This is the upper body of a children's walking robot; 10,000 are needed a year. Measure from the drive axis, in the seam at z = 0, head toward -x. The chassis below is about 175 x 95 mm, with a locating lip 1.5 mm high along its flanks and towers for 2.6 mm screws at (-42, ±32) and (61.5, ±28.2). The towers end in the seam, each with a recess 5.7 mm wide and 1.2 mm deep for the end of the shell's boss.

Four plug-in blocks, 29.7 x 42 mm, stand at z = 16 with a 30 mm pitch from x = -36.5. Their plugs, 5.9 x 13.6 mm with a key 1.8 x 2.5 mm at the +y end, reach down 6 mm tailward of each centre. They go over sockets of 2.5 x 10.2 mm that reach z = 16.5. Underneath, lead sockets reach z = 12.8, a motor clamp 13.45 and the head's servo 24.1 at x = -69. Couplings of 8.2 mm turn at x = 0, out to y = ±54; leg units with 8.4 mm spigots close their sleeves at ±55.6. Infrared sensors of 4.6 mm sit in the seam at (-78.5, ±28.5) and look 32 degrees outward. At the tail are a USB plug, 11 x 8 mm, at y = 6.5 with lamps above it, and a switch at y = -6.5. A child may lean on it with 100 N.

The shell has to hold the blocks, clear what lies beneath and take a child's weight. It is one ABS moulding, coloured in the resin and glossy from the tool.

Everything that enters from the side does so at the seam. Half of each coupling's sleeve, half of each sensor's hole and the tail notches therefore open downward, and the mould needs no slides. Inside the tail, the wall toward the blocks follows the bay's draft right up to the roof, and is 2.4 mm thick from z = 22.9 up. At the tail's usual 2.2 mm it would step back by 0.27 mm there, and catch the core.

The flanks are 3.5 mm thick and the bay floor 3.1 mm. With 100 N on one block, the 42.6 mm span sees 100 x 42.6 / 8 = 533 N mm, about 17 MPa beside the plug's hole. Shallow pockets underneath give the lead sockets and servo 0.7 mm of air, and leave 2.5 mm of floor over the sockets. Over the clamp there is 0.2 mm of air and 2.35 mm of floor, which the stress above allows for. Under those 100 N the floor sags by 5 x 100 x 42.6³ / (384 x 2,300 x 49) = 0.9 mm if its edges turn freely, and by a fifth of that if they are held. It can therefore come to rest on the clamp, which is fixed and then shares the load.

Ribs 1.6 mm thick stiffen the flanks; at under half the wall they don't sink the gloss. The plug holes are keyed, with 0.2 mm of room all round and a lead-in.

The part in CadQuery (millimetres):

```python
"""Shell."""

import math
import cadquery as cq

WALL, THIN_WALL = 3.5, 3.1  # flanks, which take the knocks; nose and bay (the tail has 0.7 of this, 2.2)
DRAFT = 1.0
PLAY = 0.2
LEAD_IN = 0.4  # at the mouths of the sleeves and of the plug holes
PILOT_26 = 2.1
HULL_X, HULL_FRONT, HULL_REAR, HULL_HALF = 10, 93, 69, 47.5  # the widest station, the lengths from there, the half width
HULL_FULL = (3.6, 3.0)  # how square the plan is, front and rear
FLANK_HIGH, FLANK_RISE, FLANK_ROUND, FLANK_FULL = 21, 0.0014, 26, 3.2  # the flanks grow a little higher toward the tail
NOSE_PROFILE = [(-94, 0), (-92.5, 9), (-89, 18), (-83.5, 24.7), (-76, 28.6), (-66, 30.4), (-50, 31)]
NOSE_END, NOSE_HALF, NOSE_ROUND, NOSE_DRAFT = -52.8, 22.8, 9, 2.5
BAND_HALF, BAND_HIGH = 13, 0.8  # the raised band over the nose
TAIL_START, TAIL_CORNER, TAIL_END, TAIL_HALF, TAIL_HIGH, TAIL_DRAFT = 69.4, 77, 80.5, 22, 31.5, 4
BAY_FLOOR, BAY_HALF = 16, 21.3
HEADROOM = 0.7  # under the shell, over the servo and the lead sockets
LUG_D, LUG_BORE, LUG_END = 11.6, 8.6, 55.6  # the sleeve round each drive shaft
EYE_AT, EYE_ANGLE, EYE_D, EYE_L = (-78.5, 28.5), 148, 4.6, 5.5  # infrared sensor in the seam, and the way it looks
CASE_SCREWS = [(x, s * y) for x, y in ((-42, 32), (61.5, 28.2)) for s in (-1, 1)]
SHELL_RIB_XS, SHELL_RIB_T = (-50, -26, -14, -2, 20, 31, 42), 1.6  # under half the wall, so that the gloss doesn't sink
USB_Y, USB_NOTCH, LAMP_NOTCH, SWITCH_Y, SWITCH_NOTCH = 6.5, 11.8, 4, -6.5, 5.4  # at the tail
BLOCK_PITCH, BLOCK_FIRST = 30, -36.5
BLOCK_XS = [BLOCK_FIRST + k * BLOCK_PITCH for k in range(4)]
BLOCK_BOARD_Z = 3
HEADER_X = 6
HEADER_BAR = 2.5
SOCKET_H = 8.5
SHROUD = (2.9, 10.6)
SHROUD_WALL = 1.5
SHROUD_KEY = (1.8, 2.5)  # at one end only: a block that is turned round stands on it, with its pins 1.2 above the socket
MOTOR_W = 22.5
BOARD_T = 1.6
BOARD_TOP = BAY_FLOOR + BLOCK_BOARD_Z - HEADER_BAR - SOCKET_H
BOARD_Z = BOARD_TOP - BOARD_T
BOARD_X1 = 76
CLAMP_X = 9
CLAMP_W = 12
CLAMP_T = 2.2
PH_HIGH = 4.8
LEAD_SOCKETS = {"left motor": (2, 56, -12, -90), "right motor": (2, 56, 12, 90), "left eye": (3, -34, -12, -90), "right eye": (3, -34, 12, 90),
                "servo": (3, -47.5, -5.5, 180), "sonar": (4, -47.5, 4.6, 180)}
HEAD_X = -69
SERVO_Z = 8.2
SERVO_EARS = (-19.2, 8.6)
SERVO_L, SERVO_W, SERVO_BACK, SERVO_SPAN = 22.8, 12.2, 15.9, 32.3  # its case, how far this stands behind the ears, and the length over them
COUPLING_Y = 40


def half_space(origin, normal):
    """A block that covers everything on the normal's side of a plane across the part."""
    return cq.Workplane(cq.Plane(origin, (0, 1, 0), normal)).box(400, 400, 400, centered=(True, True, False))


def plan(inset, z, rise=0.0, front=1.0):
    """The hull's outline at height z, set back by inset (front times as much at the head); rise tilts it."""
    points = []
    for k in range(40):
        c, s = -math.cos(k * math.pi / 20), -math.sin(k * math.pi / 20)
        length, n = (HULL_FRONT - inset * front, HULL_FULL[0]) if c < 0 else (HULL_REAR - inset, HULL_FULL[1])
        r = (abs(c) ** n + abs(s) ** n) ** (-1 / n)
        x = HULL_X + length * r * c
        points.append(cq.Vector(x, (HULL_HALF - inset) * r * s, z * (1 + rise * x)))
    return cq.Wire.assembleEdges([cq.Edge.makeSpline(points, periodic=True, parameters=[float(k) for k in range(41)])])


def flanks(inset):
    """The two round flanks as one loft; with an inset, the room inside them."""
    sections = []
    for turn in range(0, 91, 10):
        c, s = math.cos(math.radians(turn)), math.sin(math.radians(turn))
        r = (c ** FLANK_FULL + s ** FLANK_FULL) ** (-1 / FLANK_FULL)
        z = (FLANK_HIGH - inset) * r * s
        back = (FLANK_ROUND - inset) * (1 - r * c) + z * 0.04
        sections.append(plan(inset + back, z - (0.5 + inset / 4) * c ** 4, FLANK_RISE, (inset + 1.5 * back) / (inset + back) if back else 1))
    return cq.Workplane(obj=cq.Solid.makeLoft(sections))


def nose_bar(inset, half, draft):
    """The nose's side profile, set back by inset, drawn across to a half width that narrows upward."""
    curve = cq.Edge.makeSpline([cq.Vector(x, z, 0) for x, z in NOSE_PROFILE])
    points = []
    for k in range(9):
        at, way = curve.positionAt(k / 8), curve.tangentAt(k / 8)
        points.append((at.x + way.y * inset, at.y - way.x * inset))
    way = curve.tangentAt(0)
    start = (points[0][0] - way.x * 4, points[0][1] - way.y * 4)
    lean = 45 * math.tan(math.radians(draft))
    across = (
        cq.Workplane("YZ")
        .polyline([(-half - lean / 4.5, -10), (half + lean / 4.5, -10), (half - lean, 45), (lean - half, 45)])
        .close()
        .extrude(-120)
    )
    return (
        cq.Workplane("XZ")
        .moveTo(*start)
        .spline(points, includeCurrent=True)
        .lineTo(points[-1][0], -8)
        .lineTo(points[0][0], -8)
        .close()
        .extrude(30, both=True)
        .intersect(across)
    )


def nose(inset):
    part = nose_bar(inset, NOSE_HALF - inset, NOSE_DRAFT)
    part = part.edges().sort(lambda e: e.Length())[-2:].fillet(NOSE_ROUND - inset)
    if not inset:
        band = nose_bar(-BAND_HIGH, BAND_HALF, 0)
        sides = band.edges().filter(lambda e: abs(e.Center().y) > BAND_HALF / 2)
        part = part.union(sides.sort(lambda e: e.Length())[-2:].chamfer(1.3))
    return (
        part
        .intersect(half_space((NOSE_END - inset, 0, BAY_FLOOR), (-1, 0, -0.02)))
        .intersect(half_space((0, 0, -2), (0, 0, 1)))
    )


def tail(inset):
    half, low = TAIL_HALF - inset, -2
    return (
        cq.Workplane(origin=(0, 0, low))
        .moveTo(TAIL_CORNER - inset, half)
        .lineTo(58, half)
        .lineTo(58, -half)
        .lineTo(TAIL_CORNER - inset, -half)
        .threePointArc((TAIL_END - inset, 0), (TAIL_CORNER - inset, half))
        .close()
        .extrude(TAIL_HIGH - inset - low, taper=TAIL_DRAFT)
        .edges()
        .filter(lambda e: e.Center().x > 62 and e.Center().z > 1)
        .fillet(3 - inset)
        .intersect(half_space((TAIL_START + inset, 0, BAY_FLOOR), (1, 0, -0.02)))
    )


def rounds(places, d, low, high, angle=0.7):
    """Posts or core pins of diameter d at low, tapering by angle toward high."""
    height = abs(high - low)
    part = cq.Workplane()
    for x, y in places:
        part = part.union(cq.Solid.makeCone(
            d / 2, d / 2 - height * math.tan(math.radians(angle)), height, cq.Vector(x, y, low), cq.Vector(0, 0, high - low)))
    return part


def bar(x0, x1, y0, y1, low, high, angle=0.7, corner=0.0):
    """A rib, pad or pocket on that rectangle at low, tapering by angle toward high."""
    def outline(inset):
        sketch = cq.Sketch().rect(abs(x1 - x0) - 2 * inset, abs(y1 - y0) - 2 * inset)
        return sketch.vertices().fillet(corner - inset) if corner else sketch

    lean = abs(high - low) * math.tan(math.radians(angle))
    return (
        cq.Workplane(origin=((x0 + x1) / 2, (y0 + y1) / 2, low))
        .placeSketch(outline(0), outline(lean).moved(cq.Location(cq.Vector(0, 0, high - low))))
        .loft(ruled=True)
    )


def skin(inset=0.0):
    """Flanks, nose and tail with the bay for the blocks; with an inset, the room inside them."""
    thin = inset * THIN_WALL / WALL
    middle = sum(BLOCK_XS) / 4
    x, y = 2 * BLOCK_PITCH + 0.2 + thin, BAY_HALF + thin
    low = BAY_FLOOR - thin
    return (
        flanks(inset)
        .union(nose(thin))
        .union(tail(0.7 * thin))
        .cut(bar(middle - x, middle + x, -y, y, low, low + 20, -DRAFT, 1 + thin))  # past the roof of the tail's room, whose front wall then has no step to catch the core
        .intersect(half_space((0, 0, -inset / 8), (0, 0, 1)))
    )


SOCKET_XS = [x + HEADER_X for x in BLOCK_XS]


def lugs():
    """The upper half of the sleeves round the drive shafts."""
    sleeve = cq.Solid.makeCone(
        LUG_D / 2 + 0.1, LUG_D / 2 - 0.1, LUG_END - HULL_HALF + 4, cq.Vector(0, HULL_HALF - 4, 0), cq.Vector(0, 1, 0))
    return (
        cq.Workplane(obj=sleeve)
        .mirror("XZ", union=True)
        .intersect(half_space((0, 0, 0), (0, 0, 1)))
    )


def seam_bores():
    """The holes that shell and chassis share: the drive shafts' and the infrared sensors'."""
    out = cq.Vector(0, 1, 0)
    shaft = cq.Solid.makeCylinder(LUG_BORE / 2, LUG_END - COUPLING_Y + 2, cq.Vector(0, COUPLING_Y - 0.5, 0), out)
    mouth = cq.Solid.makeCone(LUG_BORE / 2, LUG_BORE / 2 + LEAD_IN + 0.1, LEAD_IN + 0.1, cq.Vector(0, LUG_END - LEAD_IN, 0), out)
    look = cq.Vector(math.cos(math.radians(EYE_ANGLE)), math.sin(math.radians(EYE_ANGLE)), 0)
    eye = cq.Solid.makeCylinder(EYE_D / 2 + 0.05, EYE_L + 1.2, cq.Vector(*EYE_AT, 0) + look, look * -1)
    return cq.Workplane(obj=shaft).union(mouth).union(eye).mirror("XZ", union=True)


def tail_notches():
    """For a USB mini-B plug with its 11 x 8 grip, for the charging lamps above it, and for the switch's lever."""
    part = cq.Workplane()
    for y, half, top in ((USB_Y, USB_NOTCH / 2, BOARD_Z + 2.4), (USB_Y, LAMP_NOTCH / 2, BOARD_TOP + 3), (SWITCH_Y, SWITCH_NOTCH / 2, BOARD_Z - 0.7)):
        part = part.union(bar(BOARD_X1 - 2, TAIL_END + 1, y - half, y + half, -1, top, 1.5))
    return part


def lip(grow=0.0):
    """The chassis' lip, which locates the shell along the flanks."""
    outside = cq.Solid.makeLoft([plan(2.2 - grow, -0.5), plan(2.35 - grow, 1.5 + grow)], True)
    inside = cq.Solid.makeLoft([plan(3.9 + 5 * grow, -1), plan(3.75 + 5 * grow, 2)], True)
    stretches = cq.Workplane().pushPoints([(s * 32, 0) for s in (-1, 1)]).box(42 + 2 * grow, 100, 10)
    return cq.Workplane(obj=outside).cut(inside).intersect(stretches)


def shroud(low, high, angle, grow=0.0):
    """The outside of a block's shroud, with its key, tapering by angle from low toward high."""
    wide, long = (size + 2 * (SHROUD_WALL + grow) for size in SHROUD)
    key = SHROUD_KEY[0] / 2 + grow
    return (
        bar(-wide / 2, wide / 2, -long / 2, long / 2, low, high, angle)
        .union(bar(-key, key, 0, long / 2 + SHROUD_KEY[1], low, high, angle))
    )


def make_shell():
    shell = skin().union(lugs()).cut(skin(WALL)).cut(seam_bores()).cut(tail_notches())

    # screw bosses, and ribs under the flanks
    inner = rounds(CASE_SCREWS, 5.4, 0, 25, -0.6)
    for x in SHELL_RIB_XS:
        for s in (-1, 1):
            inner = inner.union(
                bar(x - SHELL_RIB_T / 2, x + SHELL_RIB_T / 2, s * BAY_HALF, s * HULL_HALF, BAY_FLOOR - (4.5 if x < -20 else 2), 25, -0.6))
    inner = inner.intersect(skin(WALL / 2)).union(rounds(CASE_SCREWS, 5.4, 0, -1.2, DRAFT))
    shell = shell.union(inner)

    shell = shell.cut(rounds(CASE_SCREWS, PILOT_26, -1.2, 15, 0.5))
    shell = shell.cut(lip(0.2))

    # room for the motor clamp
    shell = shell.cut(
        cq.Workplane(origin=(CLAMP_X, 0, MOTOR_W / 2 + CLAMP_T + 0.2))
        .rect(CLAMP_W + 1, 2 * BAY_HALF + 10)
        .extrude(-2)
    )

    for long, top in ((SERVO_SPAN, SERVO_Z), (SERVO_L, SERVO_Z + SERVO_BACK)):  # room for the servo's ears and case
        x, y = SERVO_W / 2 + HEADROOM, long / 2 + HEADROOM
        room = bar(-x, x, -y, y, top + HEADROOM, top - 3, -DRAFT, 0.6 + HEADROOM).faces(">Z").edges().fillet(HEADROOM)
        shell = shell.cut(room.translate((HEAD_X, -sum(SERVO_EARS) / 2, 0)))

    for _, x, y, angle in LEAD_SOCKETS.values():  # room for each lead socket and its plug
        room = bar(-3, 10, -6.5, 6.5, 0, PH_HIGH + HEADROOM, DRAFT, 1)
        shell = shell.cut(room.rotate((0, 0, 0), (0, 0, 1), angle).translate((x, y, BOARD_TOP)))

    # a keyed hole round each block's socket
    mouth = shroud(BAY_FLOOR - LEAD_IN, BAY_FLOOR + LEAD_IN, -45, PLAY)
    hole = shroud(BAY_FLOOR, BAY_FLOOR - THIN_WALL - 0.5, 0, PLAY)
    for x in SOCKET_XS:
        shell = shell.cut(mouth.translate((x, 0, 0))).cut(hole.translate((x, 0, 0)))
    return shell


result = make_shell()
```
